- One of two plates that carry a tool across a pivot unit. The same piece must fit left and right.
- Datum: pivot axis, arm closed, x to the rear, y up.
- Shaft: 45 mm seat, over 38 mm of length.
- Drive ring on the outer face: four 8 mm dowels at 0, 90, 180 and 270° and four M8 screws midway between them, all 44 mm from the axis.
- Cross plate: rear face at x = -170, y = -195 to -45. M10 screws 29 and 60 mm above and below y = -120; a 10 mm dowel at y = -120.
- Stop pad: 24 mm wide, facing down at x = 100.5, y = -8.
- Load: 1,250 Nm either way; toward closing, the pad takes it with 12.4 kN.
- The housing's side is 2 mm from the plate's inner face.
- Weld spatter.
- 600 a year.

Stiffness matters more than strength here, so ordinary S355 is enough. It is flame-cut from plate, milled all over to 38 mm and blackened.

A band 109 mm wide slopes at 40° from the hub down to the cross plate. A 30 mm slot through its middle saves about 0.9 kg. Even beside that slot, 1,250 Nm gives only about 17 MPa.

Behind the hub a heel reaches x = 120. The pad's 12.4 kN bends it to about 50 MPa where it leaves the hub. Its landing face stands 2 mm above the surface around it, so only that land has to be accurate.

The dowels carry the torque: 1,250 / (4 x 0.044) = 7.1 kN each. Their holes are finished together with the drive ring, so all four share. Threads and dowel holes go right through the hub, and the front holes lie in the plate's middle. So the same plate, moved across without being turned, fits the other side.

The part in CadQuery (millimetres):

```python
"""Side plate. One piece for both sides: its hub holes go through."""

import math
import cadquery as cq

PITCH = {3: 0.5, 4: 0.7, 5: 0.8, 6: 1, 8: 1.25, 10: 1.5, 12: 1.75, 16: 2}  # ISO 261 coarse
TAP_DRILL = {4: 3.3, 5: 4.2, 6: 5, 8: 6.8, 10: 8.5, 12: 10.2, 16: 14}
DRILL_POINT = 140
LEAD = 0.5  # lead-in chamfer of holes and small pieces


def pin_seat(d, depth):
    """Reamed under size, so that an m6 pin presses in by 0.015 to 0.035."""
    return d - 0.02, depth, d - 0.3, depth + 1.5


def tapped(d, depth):
    return d, depth, TAP_DRILL[d], depth + math.ceil(2.5 * PITCH[d])


def polar(radius, degrees):
    return radius * math.cos(math.radians(degrees)), radius * math.sin(math.radians(degrees))


BLOCK_Y = 10
BLOCK_H = 20
ARM_OUT = 90  # the outer face of the side plates
STOP_T = 7.5
SHIM_T = 0.5
ARM_IN = 52  # the inner face of the side plates
SEAT_D = 45
TOOL_X, TOOL_Y = -195, -120  # the middle of the tool face
PLATE_T = 25
PLATE_H = 150
ARM_T = ARM_OUT - ARM_IN
ARM_SCREW_Y = (-60, -29, 29, 60)
ARM_THREAD = tapped(10, 19)
ARM_DOWEL = pin_seat(10, 23)
ARM_R, ARM_SLOPE, ARM_BLEND = 54.5, 40, 30
ARM_END_X = TOOL_X + PLATE_T
WINDOW_W, WINDOW_SPAN = 30, (85, 160)
HEEL_X, HEEL_Y, HEEL_TOE, HEEL_LOW, HEEL_BLEND = 120, BLOCK_Y - BLOCK_H / 2 - SHIM_T - STOP_T, -22, -47, 10.5
HEEL_LAND_X, HEEL_RELIEF, HEEL_EDGE = 80, 2, 5  # the stop pad bears on a raised land
RING_CIRCLE = 44
RING_SCREWS = [polar(RING_CIRCLE, 45 + 90 * k) for k in range(4)]
RING_DOWELS = [polar(RING_CIRCLE, 90 * k) for k in range(4)]
HUB_THREAD_D, HUB_DOWEL_D = 8, 8 - 0.02


def arm_blank():
    """A band that slopes from the hub down to the cross plate, with the heel behind the hub."""
    slope = math.radians(ARM_SLOPE)
    top, bottom = TOOL_Y + PLATE_H / 2, TOOL_Y - PLATE_H / 2
    upper, lower = ((y * math.cos(slope) - side * ARM_R) / math.sin(slope) for y, side in ((top, 1), (bottom, -1)))
    crotch, relief = (HEEL_LOW * math.cos(slope) + ARM_R) / math.sin(slope), HEEL_Y - HEEL_RELIEF
    heel_low_x = HEEL_X + HEEL_LOW - HEEL_TOE
    relief_x = HEEL_LAND_X - 1.5 * HEEL_RELIEF
    hub_x = math.sqrt(ARM_R**2 - relief**2)  # where the relief meets the hub
    arm = (
        cq.Workplane("XY", origin=(0, 0, -ARM_T / 2))
        .polyline([
            (ARM_END_X, top), (ARM_END_X, bottom), (lower, bottom), (crotch, HEEL_LOW), (heel_low_x, HEEL_LOW),
            (HEEL_X, HEEL_TOE), (HEEL_X, HEEL_Y - HEEL_EDGE), (HEEL_X - HEEL_EDGE, HEEL_Y), (HEEL_LAND_X, HEEL_Y),
            (relief_x, relief), (hub_x, relief),
        ])
        .threePointArc((0, ARM_R), polar(ARM_R, 90 + ARM_SLOPE))
        .lineTo(upper, top)
        .close()
        .extrude(ARM_T)
    )
    for x, y, radius in (
        (crotch, HEEL_LOW, HEEL_BLEND),
        (heel_low_x, HEEL_LOW, 5),
        (relief_x, relief, HEEL_BLEND),
        (hub_x, relief, HEEL_BLEND),
        (upper, top, ARM_BLEND),
    ):
        arm = arm.edges(cq.selectors.NearestToPointSelector((x, y, 0))).fillet(radius)
    return arm


def end_hole(y, d, depth, drill, drilled):
    """A blind hole into the end of the arm: lead-in, the finished size d, then what is left of the drill."""
    cone = drill / 2 / math.tan(math.radians(DRILL_POINT / 2))
    return (
        cq.Workplane("XY", origin=(ARM_END_X, y, 0))
        .polyline([
            (0, 0), (0, d / 2 + LEAD), (LEAD, d / 2), (depth, d / 2),
            (depth, drill / 2), (drilled, drill / 2), (drilled + cone, 0),
        ])
        .close()
        .revolve(360, (0, 0, 0), (1, 0, 0))
    )


plate = (
    arm_blank()
    .faces(">Z").workplane(origin=(0, 0, 0))
    .pushPoints([polar(sum(WINDOW_SPAN) / 2, 180 + ARM_SLOPE)])
    .slot2D(WINDOW_SPAN[1] - WINDOW_SPAN[0] + WINDOW_W, WINDOW_W, ARM_SLOPE)
    .cutThruAll()
    .pushPoints([(0, 0)]).hole(SEAT_D)
    .pushPoints(RING_SCREWS).hole(HUB_THREAD_D)
    .pushPoints(RING_DOWELS).hole(HUB_DOWEL_D)
)

# lead-ins at both ends of the round holes
plate = plate.edges("%CIRCLE").filter(lambda e: e.IsClosed()).chamfer(LEAD)

for y in ARM_SCREW_Y:
    plate = plate.cut(end_hole(TOOL_Y + y, *ARM_THREAD))
plate = plate.cut(end_hole(TOOL_Y, *ARM_DOWEL))

result = plate
```
